We need the tread for a walking robot's foot, 100 a year. It goes under a flat aluminium plate, 72 mm below the ankle axes, and the nylon rim round it, which stands 0.2 mm higher; the floor may be up to 85 mm below the axes. The plate reaches 132 mm ahead of the ankle and 51 mm back, is up to 74 mm wide, and has a window of 65 by 24 mm in its front half. Measured from the ankle, the foot may reach 150 mm forward, 60 mm back and 45 mm to either side. Robot and load together weigh 70 kg and often stand on one foot. The ankle can hold 100 N m fore and aft, and it must feel the floor without wobbling. Floors are dry, smooth and level.

Grip on a dry, smooth floor calls for natural rubber. The outline decides how far the robot can lean before it tips. The toe reaches 147 mm ahead of the ankle, where 70 kg make about 100 N m, all that the ankle can hold. A longer toe would be of no use. The heel reaches 56 mm back, and the foot is 84 mm at its widest. The corners are rounded to 12 mm.

The thickness is 8 mm. Of its area of some 16,000 mm², the plate backs about 11,400 mm². There the load presses with 0.06 MPa, and rubber of about 3 MPa stiffness gives only 0.16 mm. The ankle therefore still stands on something firm.

The piece is flat and has no holes, so it is cut from sheet by water jet without a mould, and glued to the plate. A worn one can be peeled off and replaced.

The model, in build123d:

```python
"""Sole."""

import math
from build123d import *

ANKLE_Z = 80
ADD = Mode.ADD


def outline(*corners):
    """A polygon through (u, v) corners; a third number rounds that corner."""
    points = [Vector(*c[:2]) for c in corners]
    edges, ends = [], []
    for k, corner in enumerate(corners):
        p = points[k]
        if len(corner) < 3 or not corner[2]:
            ends.append((p, p))
            continue
        a, b = (points[k - 1] - p).normalized(), (points[(k + 1) % len(points)] - p).normalized()
        half = math.acos(a.dot(b)) / 2
        reach = corner[2] / math.tan(half)
        ends.append((p + a * reach, p + b * reach))
        edges.append(Edge.make_three_point_arc(p + a * reach, p + (a + b).normalized() * corner[2] * (1 / math.sin(half) - 1), p + b * reach))
    edges += [Edge.make_line(a[1], b[0]) for a, b in zip(ends, ends[1:] + ends[:1]) if (a[1] - b[0]).length > 1e-6]
    face = Face(Wire(edges))
    return face if face.normal_at().Z > 0 else -face


def pad(sketch, plane, start, end, mode=ADD):
    """Extrudes a sketch, or several, drawn on plane, from start to end along its normal."""
    faces = [face for item in (sketch if isinstance(sketch, list) else [sketch]) for face in item.faces()]
    low, high = sorted((start, end))
    return extrude([plane.offset(low) * face for face in faces], amount=high - low, dir=plane.z_dir, mode=mode)


def along_z(sketch, z0, z1, mode=ADD):
    return pad(sketch, Plane.XY, z0, z1, mode)


def one(part):
    """The finished piece, as a single solid."""
    (solid,) = part.solids()
    return solid


SOLE = 8
FOOT_PLAN = (-56, -37), (24, -42, 100), (147, -39), (147, 39), (24, 42, 100), (-56, 37)


def foot_plan(inset=0):
    plan = outline(*[c if len(c) > 2 else (*c, 12) for c in FOOT_PLAN])
    return offset(plan, -inset, mode=Mode.PRIVATE) if inset else plan


with BuildPart() as sole:
    along_z(foot_plan(), -ANKLE_Z, SOLE - ANKLE_Z)

result = one(sole.part)
```
